- Hangs a side door, 233 mm high, on the rear corner of a jewelry box, and is seen from behind.
- Datum: the hinge line, an upright line where the door's rear edge meets its inner face. With the door shut, the door's rear edge and the case's rear face are flush.
- Case side: rear face, flat from 2.5 mm off the line. Between them lie a 1.5 mm joint, which takes the cloth, and the case's corner of 1 mm radius. Near the top, the lid's hinge begins 18 mm from the line.
- Door side: the rear edge is 5 mm thick, including a corner of 1 mm radius on each side, then the flat outer face, free for 44 mm.
- Motion: 0 to 110°, twice a day for five years. A cloth inside the joint stops the door.
- Load: door 1.5 N, plus 8 N of necklaces, centred 72 mm from the line.
- Draw it with the door 20.5° open.
- 60,000 a year.

A metal hinge would need screws in a thin door edge, so I use one strip of 0.5 mm imitation leather, die-cut, folded and glued. It bends along the whole hinge line and has no pin to align.

It reaches 16 mm from the hinge line across the case, 2 mm short of the lid's hinge. The first 2.5 mm span the joint and the case's rounded corner, which leaves 13.5 mm to glue. From the hinge line it crosses the door's 5 mm edge, turns the corner at 1 mm inner radius to fit the door, and runs 12 mm onto the outer face. Going round the corner matters: glued to the edge alone, it would have only the 3 mm between the rounded corners to hold by.

Weight puts 9.5 / (12 x 231) = 0.003 MPa on the glue, and its moment 6 x 9.5 x 72 / (12 x 231²) = 0.006 MPa. The 231 mm length stops 1 mm short of the door at each end, so no edge stands out to be picked at.

The life of the fold is still to be tested.

The part in OpenSCAD (millimetres):

```openscad
// Door hinge, lying down: X runs along the hinge line, which is at Y = 16, Z = 0.
//
// The case's rear face is the plane Z = 0, and +Z points to the rear.

$fn = 96;

SKIN = 0.5;
BOARD = 4;
TURN_IN = 12;  // how far the strip runs onto the door's outer face
DOOR_OPEN = 20.5;
CASE_H = 235;
CORE_H = CASE_H - 2 * SKIN;
DOOR_DROP = 1;  // below the middle of the case, so that a door passes under the open lid
DOOR_H = CORE_H - 2 * DOOR_DROP;
HINGE_LAP = 16;
DOOR_SETBACK = 2 * SKIN * tan(DOOR_OPEN / 2);
// each run: straight length, angle of the fold after it, inner radius of the fold
DOOR_HINGE = [
    [HINGE_LAP - DOOR_SETBACK, DOOR_OPEN, SKIN],
    [BOARD - DOOR_SETBACK, -90, 2 * SKIN],
    [TURN_IN, 0, 0]
];
width = DOOR_H - 2 * SKIN;
t = SKIN;
runs = DOOR_HINGE;

// Points of a tangent arc that starts at p and turns by angle.
function fold(p, heading, angle, radius) =
    let (
        r = sign(angle) * radius,
        centre = p + r * [-sin(heading), cos(heading)],
        steps = ceil($fn * abs(angle) / 360)
    )
    [for (k = [0 : steps])
        let (a = heading + angle * k / steps)
        centre + r * [sin(a), -cos(a)]];

// Points along one face of the sheet, after its start p.
function face(p, upper, heading = 0, i = 0) =
    i == len(runs) ? [] :
    let (
        straight = runs[i][0],
        angle = runs[i][1],
        radius = runs[i][2] + ((angle > 0) != upper ? t : 0),
        end = p + straight * [cos(heading), sin(heading)],
        points = angle == 0 ? [end] : fold(end, heading, angle, radius)
    )
    concat(points, face(points[len(points) - 1], upper, heading + angle, i + 1));

module outline() {
    // out along the lower face of the sheet
    lower = concat([[0, 0]], face([0, 0], false));

    // across the end, and back along the upper face
    upper = concat([[0, t]], face([0, t], true));

    polygon(concat(lower, [for (i = [len(upper) - 1 : -1 : 0]) upper[i]]));
}

rotate([90, 0, 90])
    linear_extrude(height = width, center = true)
        outline();
```
